A valve spool is centred by one spring squeezed between two identical seats. Moving the spool either way lifts one seat and leaves the other at rest.
- Pack room: 17.5 mm bore, 24 mm long; a seat rests on each end face. One of these has a 9.1 mm hole in it.
- Spring: 16.6 mm outside, 1.6 mm wire, 21 mm long when fitted; 59 N, rising to 79 N.
- The spool passes through on a 6 mm post. It pushes one seat with an 8.2 mm shoulder and the other with a 9 mm washer, each 8.5 mm inside its end of the room.
- Washer and screw head are 3 mm thick together and move 4 mm towards the end face.
- Stroke 4 mm each way; the seats must never meet.
- 6,000 a year.

The spool's faces lie deep inside the pack, while the seats rest on its ends, so each seat is a top-hat: a flange at the end of the room and a cup reaching inwards.

The flange is 17 mm across and 1.5 mm thick; two of them leave the spring its 21 mm. The cup is 12.5 mm outside, which centres the spring's 13.4 mm inside. Its 10.5 mm bore clears the washer and is 8.5 mm deep, so washer and screw head can travel 4 mm and still stop 1.5 mm short of the end face.

Overall length is 9.75 mm. Two seats then stand 4.5 mm apart, and 0.5 mm remains at full stroke. The web at the cup's bottom is 1.25 mm thick, and 79 N shears it at under 3 MPa. Its 6.6 mm hole runs loosely on the post.

Free-cutting brass bar is turned and drilled with stock sizes, and it slides well on the spool's post.

The model, in FreeCAD:

```python
"""Spring seat."""

import FreeCAD as App
import Part
from FreeCAD import Vector

EDGE = 0.3
CAP_L = 28
RECESS_DEPTH = 2
STROKE, OVERTRAVEL = 4, 0.5
CAP_FLOOR = 2
PACK_L = CAP_L - CAP_FLOOR - RECESS_DEPTH
SEAT_FLANGE_D, SEAT_FLANGE_T, SEAT_OD, SEAT_BORE, SEAT_DEPTH, SEAT_HOLE = 17, 1.5, 12.5, 10.5, 8.5, 6.6
SEAT_L = (PACK_L - STROKE - OVERTRAVEL) / 2  # two seats still stand OVERTRAVEL apart at full stroke

flange = Part.makeCylinder(SEAT_FLANGE_D / 2, SEAT_FLANGE_T)
body = Part.makeCylinder(SEAT_OD / 2, SEAT_L)
top_edges = [e for e in body.Edges if abs(e.CenterOfMass.z - SEAT_L) < 1e-6]
body = body.makeChamfer(EDGE, top_edges)
seat = flange.fuse(body).removeSplitter()

bore = Part.makeCylinder(SEAT_BORE / 2, SEAT_DEPTH)
hole = Part.makeCylinder(SEAT_HOLE / 2, SEAT_L)
seat = seat.cut(bore.fuse(hole)).removeSplitter()

result = seat
Part.show(result)
```
